A toothed belt runs in an open pocket under the base of a wafer aligner. This part closes the pocket, so that belt dust stays in. It carries no load. 300 a year.

Datum: chuck axis, underside of the base; x toward the motor; mm.
- Pocket: Ø86 round the axis, tapering from 81 wide at x 0 to 17 wide at x 214; a motor opening 26 wide, x 198–230.
- Tapped M3 holes: (−42,±20), (20,±43), (110,±29), (231,±18.5).
- Screw heads Ø5.7 that must stay free: (−40,±42), (44,±51), (148,−49), (92,51.5).
- Two feet stand from x 182 rearward, 60 apart.
- The shelf is 4 below the base; the screw heads used here are 1.9 high.
- The turning pulley cap stays 0.7 inside the pocket's mouth.

Height decides the thickness. Of the 4 mm above the shelf, the screw heads take 1.9 mm; a 1 mm sheet leaves 1.1 mm free. The cover must also stay flat, because the pulley cap turns 0.7 mm above it. A plain laser-cut blank of stainless 304, passivated, does this with no bends.

The outline follows the belt: 100 mm wide at the large pulley, tapering to 48 mm between the feet. It overlaps the round pocket by at least 7 mm and the motor opening by 11 mm at the sides.

The front corners have a 46 mm radius. Square corners would lie over the two screw heads at (−40, ±42); the arc passes them with nearly 3 mm to spare. Eight holes of 3.4 mm take the M3 screws with play for the tolerance between cover and base.

The part in OpenSCAD (millimetres):

```openscad
// Bottom cover. Origin: the chuck's axis, on the cover's lower face; the upper face, z = 1, lies against the base.

$fn = 96;

eps = 0.01;
CLEAR_M3 = 3.4;
CORNER_R = 4;  // the cover's rear corners
SHEET = 1;

FOOT_X = 182;
BOTTOM_COVER_R = [50, 24];
BOTTOM_COVER_END = 238;
BOTTOM_SCREWS = [
    for (p = [[-42, 20], [20, 43], [110, 29], [231, 18.5]], side = [-1, 1])
        [p[0], side * p[1]]
];

big = BOTTOM_COVER_R[0];
small = BOTTOM_COVER_R[1];
shoulder_x = 20;
big_corner_r = big - 4;

module pierce(spots, d, depth = SHEET) {
    for (p = spots)
        translate([p[0], p[1], -eps])
            cylinder(d = d, h = depth + 2 * eps);
}

module outline() {
    // wide end, tapering to the foot
    hull() {
        for (side = [-1, 1])
            translate([-big - 1 + big_corner_r, side * (big - big_corner_r)])
                circle(big_corner_r, $fn = 240);
        polygon([[shoulder_x, -big], [FOOT_X, -small], [FOOT_X, small], [shoulder_x, big]]);
    }
    // narrow end, with the rear corners
    hull() {
        translate([shoulder_x, -small])
            square([FOOT_X - shoulder_x, 2 * small]);
        for (side = [-1, 1])
            translate([BOTTOM_COVER_END - CORNER_R, side * (small - CORNER_R)])
                circle(CORNER_R);
    }
}

difference() {
    linear_extrude(SHEET) outline();
    pierce(BOTTOM_SCREWS, CLEAR_M3);
}
```
